Wire is wound directly round each iron tooth of a small motor. At the front end of the iron something must carry the turns over the edge, keep them in place and insulate them. That is this part.

Distances run from the motor's axis along the tooth, and heights from the end of the iron.
- The tooth is 4.6 mm wide. Shoe and yoke face the coil at 17.8 and 23.8 mm. A 1.5 mm hole in the yoke, at 24.8 mm, is free for locating.
- Films 0.22 mm thick line the slot and stand 1.5 mm out of the iron. They must lap this part smoothly.
- 96 turns of 0.355 mm wire build up about 2 mm deep near the shoe and 2.9 mm near the yoke.
- Keep outside the 34 mm stator bore and inside a 52.4 mm housing bore. A bearing 35 mm across stands 5 mm ahead of the iron.
- Twelve teeth, 30° apart. Winding at 115 °C, 283 V, potted later.
- 240,000 a year.

The part must stay stiff under the wire at 115 °C and insulate 283 V, so I mould it in PPS-GF40.

A bridge as wide as the tooth, 4.6 mm, carries the turns 2 mm above the iron. That is higher than the films' 1.5 mm, so the films lie flat against its sides. Its top edges have R0.5, so the wire bends round them and not over a corner.

Two cheeks keep the coil in. Beside the bridge their faces are flush with shoe and yoke, and the films run on without a step. Over the bridge, where there is no film, the inner face stands 0.27 mm nearer the coil, about level with the films, so the turns lie straight. The inner cheek is 4 mm high, level with the coil there, and stays 1 mm behind the bearing. The outer one is 5 mm high, for the deeper winding, and ends at a radius of 25.6 mm, 0.6 mm inside the housing.

A 1.44 mm peg, 1.5 mm long, locates the part in the yoke until the wire holds it down. The cheeks have 0.6° of draft to leave the mould.

The model, in build123d:

```python
"""Tooth insulator. Stands on the end of a stack, inside the ends of the liners: a bridge for the wire between two cheeks, and a peg."""

from build123d import *

STATOR_BORE = 34
TOOTH_W = 4.6
SHOE_AT = 17.8
YOKE_AT = 23.8
PEG_AT = 24.8
PEG_D = 1.5
LINER_T = 0.22
BRIDGE_H, BRIDGE_R = 2, 0.5
INNER_WALL, OUTER_WALL = (8.4, 4), (10.6, 5)  # the insulator's cheeks: width, height
INSULATOR_R = 25.6
COIL_IN = SHOE_AT + LINER_T + 0.05

with BuildPart() as insulator:
    with BuildSketch(Plane.XZ.offset(0.2 - SHOE_AT)) as bridge:
        Rectangle(TOOTH_W, BRIDGE_H, align=(Align.CENTER, Align.MIN))
        fillet(bridge.vertices().group_by(Axis.Y)[-1], BRIDGE_R)
    extrude(amount=SHOE_AT - YOKE_AT - 0.4)
    with BuildSketch():
        for width, face in ((INNER_WALL[0], SHOE_AT), (TOOTH_W, COIL_IN)):
            with Locations((0, face)):
                Rectangle(width, 3, align=(Align.CENTER, Align.MAX))
        Circle(STATOR_BORE / 2 + 0.05, mode=Mode.SUBTRACT)
    extrude(amount=INNER_WALL[1], taper=0.6)
    with BuildSketch():
        with Locations((0, YOKE_AT)):
            Rectangle(OUTER_WALL[0], 3, align=(Align.CENTER, Align.MIN))
        Circle(INSULATOR_R, mode=Mode.INTERSECT)
    extrude(amount=OUTER_WALL[1], taper=0.6)
    with Locations((0, PEG_AT)):
        Cylinder(PEG_D / 2 - 0.03, 1.5, align=(Align.CENTER, Align.CENTER, Align.MAX))

result = insulator.part
```
